A robot tool's filter regulator needs a stand on its deck, and technicians must be able to take the filter bowl off downward. With the deck's top and the regulator's back as datum planes, the regulator has two M5 threads 24 mm apart at 83 mm height; its bowl, 34 mm across, is centred 20 mm in front of the back, ends 9 mm above the deck and leaves through a 44 mm hole there, while the deck has two M5 threads 58 mm apart, 48 mm in front of the back. Behind it, 17 mm are free; allow for a 50 N tug on the hoses, and 12 stands a year.

The bowl must drop straight through the place where a foot would normally be. I therefore make an angle with a window across its bend: 40 mm wide, reaching 41 mm forward in the foot and 25 mm up the upright. The 34 mm bowl passes with 3 mm on each side.

What remains is two legs, each 18 mm wide, joined in front by a strip that holds the deck screws. A 50 N tug at 83 mm height bends the legs with 50 × 83 / 150 = 28 MPa.

The material is 5 mm 5052 sheet, laser-cut and bent once with a 7 mm inside radius; this alloy takes the bend without cracking. The bracket is 76 mm wide and 100 mm high, with a 58 mm foot. Its foot points forward under the regulator, so only the sheet and two low screw heads use the space behind.

The model, in CadQuery:

```python
"""Regulator bracket."""

import cadquery as cq

BOTH = (-1, 1)
CLEARANCE = {4: 4.5, 5: 5.5, 6: 6.6, 8: 9, 10: 11, 12: 13.5}
BRACKET_T, BRACKET_R = 5, 7
REGULATOR_Z = 83
w, foot, h = 76, 58, 100
window = (40, -41, 25)
screws = [(a * 29, -48) for a in BOTH]
holes = [(a * 12, REGULATOR_Z) for a in BOTH]


def bracket_section(foot, h):
    """A foot toward -y and an upright whose front face is y = 0."""
    t, r = BRACKET_T, BRACKET_R
    return (
        cq.Workplane("YZ")
        .moveTo(-foot, 0)
        .lineTo(-r, 0)
        .tangentArcPoint((t, r + t), relative=False)
        .lineTo(t, h)
        .lineTo(0, h)
        .lineTo(0, r + t)
        .tangentArcPoint((-r, t), relative=False)
        .lineTo(-foot, t)
        .close()
    )


width, front, height = window
opening = (
    cq.Workplane("XY")
    .box(width, BRACKET_T - front, height, centered=(True, False, False))
    .translate((0, front, 0))
)

bracket = (
    bracket_section(foot, h)
    .extrude(w / 2, both=True)
    .cut(opening)
    .copyWorkplane(cq.Workplane("XY"))
    .pushPoints(screws)
    .circle(CLEARANCE[5] / 2)
    .cutBlind(BRACKET_T)
    .copyWorkplane(cq.Workplane("XZ"))
    .pushPoints(holes)
    .circle(CLEARANCE[5] / 2)
    .cutBlind(-BRACKET_T)
)

result = bracket
```
